Inside a metal guitar body a strut must run from the neck's heel to the tail, taking 830 N of string pull past a thin, cut-away top. Heights are below the top's face and y is from the cone's axis. The heel's face is at y = 293, and the strut is glued into a mortise there, 25.1 mm square and 34.5 mm deep. It enters through a window 27 mm wide and 29 mm high, centred 40.2 mm down. Its tail end stops at y = -144.7 on packing. Its upper face lies 27.7 mm down and is drawn up against packing by screws from above: 2.9 x 16 mm at y = ±112.5 and 3 x 50 mm at y = 253.4. Props stand beneath at y = ±80, each kept by a 3 mm countersunk screw driven down through the strut. The heel passes on 13 N·m; if the top gave no help, bending could reach 45 N·m. We need 1,500 a year.

Maple is stiff, holds screws and glues well to a wooden heel. The strut is sawn from planed 25 mm square bar, which passes the window with 1 mm to spare at the sides and 2 mm above and below.

It goes 34 mm into the heel at its full section, with no shoulder to weaken it, and is 471.7 mm long. At the heel 13 N·m gives 13,000 / (25³ / 6) = 5 MPa. The weakest places are the two countersunk holes for the props' screws, which take up to 6 mm of the width. If the strut carried all 45 N·m there, it would see 45,000 / (19 × 25² / 6) = 23 MPa, and maple breaks near 100.

All holes are drilled from the upper face in one jig. The three screws that draw the strut up get 2.1 mm pilots, 17 mm deep. The props' screws get 3.2 mm clearance holes, countersunk to lie flush.

CAD program (OpenSCAD, mm):

```openscad
/*
Neck stick.

The origin is the middle of its tail end, 40.2 below the top's face and at y = -144.7 from the cone's axis;
y runs toward the heel, z up to the top.
*/

$fn = 96;

SHEET = 0.8;
NECK_END = 293;
TAIL_END = -172;
SHELF_SCREWS = [[0, 112.5], [0, -112.5]];
SADDLE_T = 3;
SCALE = 648;
SETBACK = 2;
NUT_Y = SCALE + SETBACK + SADDLE_T / 2;
BOARD_SINK = 6;
STICK = 25;
TENON_L = 34;
SHIM_T = 1.5;
BLOCK = [40, 25, 52];
STICK_START = TAIL_END + SHEET + BLOCK[1] + SHIM_T;
STICK_L = NECK_END + TENON_L - STICK_START;
POST_Y = 80;
PILOT = 2.1;  // for screws that cut their own thread
CLEAR = 3.2;
STICK_PILOT = 17;
eps = 0.01;

function fret(n) = -SCALE * (1 - pow(2, -n / 12));

function between(n) = (fret(n - 1) + fret(n)) / 2;

STICK_SCREW = [0, between(17)];
STICK_SEATS = concat([for (p = SHELF_SCREWS) p[1]], [NUT_Y + STICK_SCREW[1]]);  // where the stick is screwed up against a shim

module pilot_hole() {
    translate([0, 0, -STICK_PILOT])
        cylinder(h = STICK_PILOT + eps, d = PILOT);
}

module countersunk_hole() {
    translate([0, 0, -STICK - eps])
        cylinder(h = STICK + 2 * eps, d = CLEAR);
    translate([0, 0, -BOARD_SINK / 2])
        cylinder(h = BOARD_SINK / 2 + eps, r1 = 0, r2 = BOARD_SINK / 2 + eps);
}

module stick() {
    difference() {
        translate([-STICK / 2, 0, -STICK / 2])
            cube([STICK, STICK_L, STICK]);
        translate([0, -STICK_START, STICK / 2]) {
            for (y = STICK_SEATS)
                translate([0, y, 0])
                    pilot_hole();
            for (y = [POST_Y, -POST_Y])
                translate([0, y, 0])
                    countersunk_hole();
        }
    }
}

stick();
```
